Piece between a servo motor's housing and its encoder cover. It holds the rear bearing and the encoder's spring mount.

- Datum: housing's rear face and shaft axis; x right, y up, seen from the shaft end.
- Housing: 80 square, each side 52 wide between corner recesses that clear the motor's fixing screws; bore 72.5; M3 threads at (22, 36) and every 90°, shared with the cover's screws; two more at ±(36, 22); a 3 mm dowel, 5 proud, at (-22, 36).
- Bearing: 35 x 11, front face 9.5 ahead. It must slide, with a wave washer in a 1.5 gap behind it. A 12 mm shaft passes through.
- Cover: face 6 behind, bore 66.5. It comes off without freeing the bearing.
- Spring mount: two M3 screws at x = ±25.5, on a face 10 behind.
- Winding resin, bore 43.4, ends 9 ahead; a connector from 22.8 above the axis outward reaches to 4.7 ahead.
- Loads: 150 N across, 75 N from the washer. IP65, 90 °C.
- 30,000 a year.

Two spigots, a bearing seat and two posts on a thin web suit a die casting in A380, turned on both sides so that the seat and the spigots run true.

The seat is 35.02, which lets the bearing slide as the shaft warms. Its floor lies 3 behind the datum and leaves the washer its 1.5. The boss is 42 across, so it enters the resin's 43.4 bore and clears the connector. Ribs 2 mm wide tie it to the rim over a 3 mm web.

The cover's four screws only pass through. Two screws of the shield's own, with heads sunk 3.2 deep under the cover, keep the bearing in place when the cover is off. A 3.1 hole on the dowel, with the spigot's 0.03 play in its bore, limits turning to (0.05 + 0.015) / 42, about 0.09° each way.

Each spigot has an O-ring gland 1.25 deep and 2 wide. The posts are 7 wide, with M3 threads 7 deep.

CAD program (CadQuery, mm):

```python
"""Rear shield. z = 0 is the housing's rear face, and z runs toward the shaft end; housing_x, rear_x and rear_bearing_x count along the axis from the motor's flange face."""

from math import radians, tan
import cadquery as cq

frame = 80
side_width = 52  # each side, between two corner recesses
recess_radius = 6
tie_out, tie_across = 36, 22  # four M3 tie screws at each end, in a pinwheel
m3_clear = 3.4
head_bore = 6
lead_in = 0.5
stock = 0.5  # on the machined faces of the castings
draft, core_draft = 1, 3
cast_radius = 0.8  # inside corners of the castings
spigot_play = 0.03
gland_depth, gland_width, gland_land = 1.25, 2, 1  # 17% squeeze of a 1.5 cord
front_thick = 10
housing_long = 95
housing_x = -front_thick
rear_register_d = 72.5
rear_x = housing_x - housing_long
rear_thick = 6
rear_web = 3
rear_spigot_long, rear_boss_d, spigot_wall = 4.5, 42, 3
rear_bearing = (15, 21.4, 35, 11)  # 6202
rear_bearing_x, rear_seat_play = -95.5, 0.02  # it floats against the wave washer
rear_relief_d, rear_hole_d = 27, 16
rear_ribs, rear_rib_wide, rear_rib_top = 6, 2, 2.5
cover_register_d, cover_spigot_long = 66.5, 4
post_circle, post_d, post_thread, post_drill = 51, 7, 7, 8
shield_screws, shield_screw_seat = [(tie_out, tie_across), (-tie_out, -tie_across)], 3.2  # its own two screws, sunk under the cover's flange
dowel_place, dowel_hole = (-tie_across, tie_out), 3.1  # clocks it within 0.09 degrees


def slope(high, degrees):
    return high * tan(radians(degrees))


def pinwheel():
    return [(tie_across, tie_out), (-tie_out, tie_across), (-tie_across, -tie_out), (tie_out, -tie_across)]


def section(points):
    """Half a lengthwise section from (radius, z) points, revolved about Z."""
    return cq.Workplane("XZ").polyline(points).close().revolve(360, (0, 0, 0), (0, 1, 0))


def band_outline():
    """The outline that housing, shields and cover share: a square with a recess at each fixing screw."""
    inside = side_width / 2 + 1
    return (
        cq.Sketch()
        .rect(frame, frame)
        .rarray(frame, frame, 2, 2)
        .rect(frame - side_width, frame - side_width, mode="s")
        .reset()
        .vertices(cq.selectors.BoxSelector((-inside, -inside, -1), (inside, inside, 1)))
        .fillet(recess_radius)
        .reset()
    )


def spigot(register_d, root, tip):
    """A spigot's turned outline from its tip to its root: lead-in, O-ring groove, land."""
    r, way = (register_d - spigot_play) / 2, 1 if tip > root else -1
    floor, near, far = register_d / 2 - gland_depth, root + way * gland_land, root + way * (gland_land + gland_width)
    return [(r - lead_in, tip), (r, tip - way * lead_in), (r, far), (floor, far), (floor, near), (r, near), (r, root)]


def cored(sketch, z, deep):
    """What a core leaves: a pocket with draft and a rounded floor, deep along Z."""
    return (
        cq.Workplane(cq.Plane((0, 0, z), (1, 0, 0), (0, 0, 1 if deep > 0 else -1)))
        .placeSketch(sketch)
        .extrude(abs(deep), taper=core_draft)
        .faces(">Z" if deep > 0 else "<Z")
        .edges()
        .fillet(cast_radius)
    )


def tapped_hole(d, pitch, thread, drill, z, way, point=118):
    """A blind hole along Z: the thread at its major diameter, the core hole beyond it, the drill's point."""
    core = (d - pitch) / 2
    return section([(0, z), (d / 2, z), (d / 2, z + way * thread), (core, z + way * thread), (core, z + way * drill), (0, z + way * (drill + slope(core, 90 - point / 2)))])


rear_boss_end = rear_bearing_x - rear_x
rear_floor = rear_web - rear_thick
cover_spigot_end = -rear_thick - cover_spigot_long
posts = [(post_circle / 2, 0), (-post_circle / 2, 0)]
rear_seat_r = (rear_bearing[2] + rear_seat_play) / 2
parting, back = -rear_thick - stock, cover_spigot_end - stock
room_r, inner_r = rear_register_d / 2 - spigot_wall, cover_register_d / 2 - spigot_wall

# the band, drafted from the parting line and faced on both sides
shield = (
    cq.Workplane("XY", origin=(0, 0, parting))
    .placeSketch(band_outline())
    .extrude(stock - parting, taper=draft)
    .intersect(cq.Workplane("XY", origin=(0, 0, -rear_thick)).box(frame, frame, rear_thick, centered=(True, True, False)))
)

# both spigots
shield = shield.union(section([
    (0, rear_spigot_long),
    *spigot(rear_register_d, 0, rear_spigot_long),
    *reversed(spigot(cover_register_d, -rear_thick, cover_spigot_end)),
    (0, cover_spigot_end),
]))

# bearing boss, and pockets between its ribs
shield = shield.cut(section([
    (0, rear_spigot_long), (room_r, rear_spigot_long),
    (room_r - slope(rear_spigot_long - rear_rib_top, core_draft), rear_rib_top), (0, rear_rib_top),
]))
shield = shield.union(
    cq.Workplane("XY", origin=(0, 0, rear_rib_top))
    .circle(rear_boss_d / 2)
    .extrude(rear_boss_end - rear_rib_top, taper=core_draft)
)
pockets = cq.Sketch().circle(room_r - stock).circle(rear_boss_d / 2 + stock, mode="s")
for i in range(rear_ribs // 2):
    pockets = pockets.rect(frame, rear_rib_wide, angle=i * 360 / rear_ribs, mode="s")
pockets = pockets.rect(frame, post_d - 1, mode="s")  # behind the posts
pockets = pockets.reset().vertices().fillet(1.5).reset()
shield = shield.cut(cored(pockets, rear_rib_top, rear_floor - rear_rib_top))

# the encoder's side: a room inside the cover's spigot, with two posts for the flexure
room = (
    cq.Sketch()
    .circle(inner_r)
    .push([(post_circle / 2 + 5, 0), (-post_circle / 2 - 5, 0)])
    .slot(10, post_d, mode="s")
    .reset()
    .vertices(">X or <X")
    .fillet(1.5)
    .reset()
)
shield = shield.cut(cored(room, back, -rear_thick - back))

# bearing seat, relief and shaft hole
shield = shield.cut(section([
    (0, rear_boss_end), (rear_seat_r + lead_in, rear_boss_end), (rear_seat_r, rear_boss_end - lead_in), (rear_seat_r, rear_floor),
    (rear_relief_d / 2 - stock / 2, rear_floor), (rear_relief_d / 2 - 0.5, rear_floor - 0.5),
    (rear_hole_d / 2 + slope(rear_web, core_draft), rear_floor - 0.5), (rear_hole_d / 2, -rear_thick), (0, -rear_thick),
]))

# screws and dowel
shield = (
    shield.copyWorkplane(cq.Workplane("XY"))
    .pushPoints(pinwheel() + shield_screws)
    .hole(m3_clear)
    .copyWorkplane(cq.Workplane("XY"))
    .pushPoints([dowel_place])
    .hole(dowel_hole)
    .copyWorkplane(cq.Workplane("XY", origin=(0, 0, -rear_thick)))
    .pushPoints(shield_screws)
    .circle(head_bore / 2)
    .cutBlind(shield_screw_seat)
)
for x, y in posts:
    shield = shield.cut(tapped_hole(3, 0.5, post_thread, post_drill, cover_spigot_end, 1, 140).translate((x, y, 0)))

result = shield
```
